Inside a knee-operated sink, a crosspiece holds the water valve and stops the knee panel. Take the middle of its front face as datum. The body's stainless sides have their inner faces at 163 mm left and right. The valve's axis is 122 mm left and 42 mm up: a hexagon body, 30 mm across flats, seats on the front, with a 26 mm spigot 1.8 mm long that has two flats 22 mm apart, then a G1/2 shank with a 32 mm flanged back nut. Its outlet must stay pointing down. The valve is pushed back with up to 70 N. Two panel arms strike the front 137 mm either side, 5 mm up, with up to 390 N on one. A bowl behind, its axis 83.5 mm back, has a radius of 121 mm at 62 mm up. Wet air; 3,000 a year.

Both loads push backward, so the part is a beam between the sides. It is laser cut from 2 mm 304 and folded to a Z, 40 mm high, with 28 mm flanges at the ends for spot welds.

The arms strike 26 mm from the ends. With 390 N on the left one, where only the lower lip stiffens the plate, the bending stress is about 60 MPa.

Only the left end rises to 62 mm, to carry the valve. It stops 100 mm from the middle, which leaves about 8 mm to the bowl. The upper lip starts 4 mm further in, so that fold and riser don't tear each other.

The valve's hole copies its spigot with 0.3 mm of play. The flats lie level, which keeps the outlet down while the nut is tightened. At 2 mm the plate is thicker than the 1.8 mm spigot is long, so the nut clamps the plate and not the spigot's end.

CAD program (CadQuery, mm):

```python
"""Valve plate. Z-section across the body, about the middle of its front face; its left end rises to carry the valve."""

import math

import cadquery as cq

SHEET, PLATE = 1, 2  # thicknesses
FOLD_R = 2  # inside radius of the bends
HALF = 165
INNER = HALF - SHEET
WELD_FLANGE = 28
VALVE_X = -122
VALVE_Z = 86
BRIDGE_Z, BRIDGE_H, BRIDGE_LIP, MOUNT_X, MOUNT_TOP, MOUNT_RELIEF = 44, 40, 16, -100, 106, 4
KEY_D = 26
KEY_AF = 22
KEY_PLAY = 0.3


def folded(plane, corner, ends, start, end):
    """Plate with one square bend, from its outer corner to the ends of its legs, from start to end along the plane's normal."""
    (cx, cy), (ex, ey) = corner, ends
    sx, sy = math.copysign(1, ex - cx), math.copysign(1, ey - cy)
    r = FOLD_R + PLATE
    return (
        cq.Workplane(plane)
        .workplane(offset=start)
        .moveTo(ex, cy)
        .lineTo(cx + sx * r, cy)
        .tangentArcPoint((cx, cy + sy * r), relative=False)
        .lineTo(cx, ey)
        .lineTo(cx + sx * PLATE, ey)
        .lineTo(cx + sx * PLATE, cy + sy * r)
        .tangentArcPoint((cx + sx * r, cy + sy * PLATE), relative=False)
        .lineTo(ex, cy + sy * PLATE)
        .close()
        .extrude(end - start)
    )


def key(play=0):
    """The valve's spigot with its two flats, through the plate."""
    plane = cq.Workplane("XZ", origin=(VALVE_X, 0, VALVE_Z - BRIDGE_Z))
    flats = plane.rect(2 * KEY_D, KEY_AF + play).extrude(-PLATE)
    return plane.circle((KEY_D + play) / 2).extrude(-PLATE).intersect(flats)


x, z = INNER - SHEET, BRIDGE_H / 2
flat_x, flat_z = x - FOLD_R - PLATE, z - FOLD_R - PLATE

# lips along the top and the bottom
top = folded("YZ", (PLATE, z), (PLATE - BRIDGE_LIP, 0), MOUNT_X + MOUNT_RELIEF, flat_x)
bottom = folded("YZ", (0, -z), (BRIDGE_LIP, 0), -flat_x, flat_x)

# web with its weld flanges, and the valve's mount above its left end
left = folded("XY", (-x, 0), (0, WELD_FLANGE), -flat_z, flat_z)
right = folded("XY", (x, 0), (0, WELD_FLANGE), -flat_z, flat_z)
mount = folded("XY", (-x, 0), (MOUNT_X, WELD_FLANGE), flat_z, MOUNT_TOP - BRIDGE_Z)

result = left.union(right).union(top).union(bottom).union(mount).cut(key(KEY_PLAY))
```
